This plate carries a trolley's wheels inside a channel rail and hangs the load below it. Four per machine, 240 a year.

Datum: the rail's underside and the trolley's middle. The rail's slot is 24 mm wide. Three axles with 16 mm seats cross the plate at x = −66, 0 and 66 mm, heights 46, 51 and 46 mm; their wheels are 60 mm across. Guide rollers, 22 mm across, turn in the slot at x = ±92, and their screws reach up to 24 mm. Below hangs an aluminium block, 206 long, 30 wide and 48 high, its top at −7 mm. It can be milled to receive the plate, but an M16 hanger screws up through its middle. At the ends of travel, buffers 50 mm across, centred at 50 mm height, must meet the plate and not the wheels.

Worst load: 4.4 kN downward, 2.9 kN upward.

The job is a flat one: three axle holes above, a joint to the block below, and a neck through a slot. A 12 mm S355 blank, laser-cut, does it and leaves 6 mm each side in the slot. The axle holes are reamed to 16 mm for a press fit.

The top is 196 mm long. The outer wheels end at x = 96, so the plate's ends at 98 meet the buffers first, with flat faces 34 mm high. Below 30 mm height it narrows to 152 mm, which clears the guide rollers by 5 mm and their screws by 6 mm.

Two tongues, 36 mm wide, go down into the block either side of its middle, which stays solid for the hanger's thread. Each takes one M8 screw through an 8.2 mm hole. At 2.2 kN per screw the hole's wall bears 2,200 / (8 × 12) = 23 MPa.

The part in CadQuery (millimetres):

```python
"""Trolley plate, lying flat: x runs along the rail from the trolley's middle, y is the height over the rail's underside, and z = 0 is one face."""

import cadquery as cq

SIDES = (-1, 1)

RAIL_LIP = 16
WHEEL_D = 60
WHEEL_PITCH = 66
WHEEL_RISE = 5
AXLE_Z = RAIL_LIP + WHEEL_D / 2
AXLES = [(-WHEEL_PITCH, AXLE_Z), (0, AXLE_Z + WHEEL_RISE), (WHEEL_PITCH, AXLE_Z)]  # the middle pair takes uplift under the roof
FIN_T, FIN_X, FIN_NECK, FIN_Z, TONGUE_W, TONGUE_Z = 12, 98, 76, (30, 70), 36, -46
BLOCK_TOP = -7
BLOCK_SCREW = (58, -31)


def trolley_plate_blank():
    half = [(FIN_NECK - TONGUE_W, BLOCK_TOP), (FIN_NECK - TONGUE_W, TONGUE_Z), (FIN_NECK, TONGUE_Z), (FIN_NECK, FIN_Z[0]), (FIN_X, FIN_Z[0]), (FIN_X, FIN_Z[1])]
    return (
        cq.Workplane("XY")
        .polyline([*half, *[(-x, y) for x, y in reversed(half)]])
        .close()
        .extrude(FIN_T)
        .edges("|Z")
        .filter(lambda e: abs(e.Center().y - BLOCK_TOP) > 1)
        .fillet(3)
    )


plate = (
    trolley_plate_blank()
    .faces(">Z")
    .workplane(origin=(0, 0, 0))
    .pushPoints(AXLES)
    .hole(16)
    .faces(">Z")
    .workplane(origin=(0, 0, 0))
    .pushPoints([(s * BLOCK_SCREW[0], BLOCK_SCREW[1]) for s in SIDES])
    .hole(8.2)
)

result = plate
```
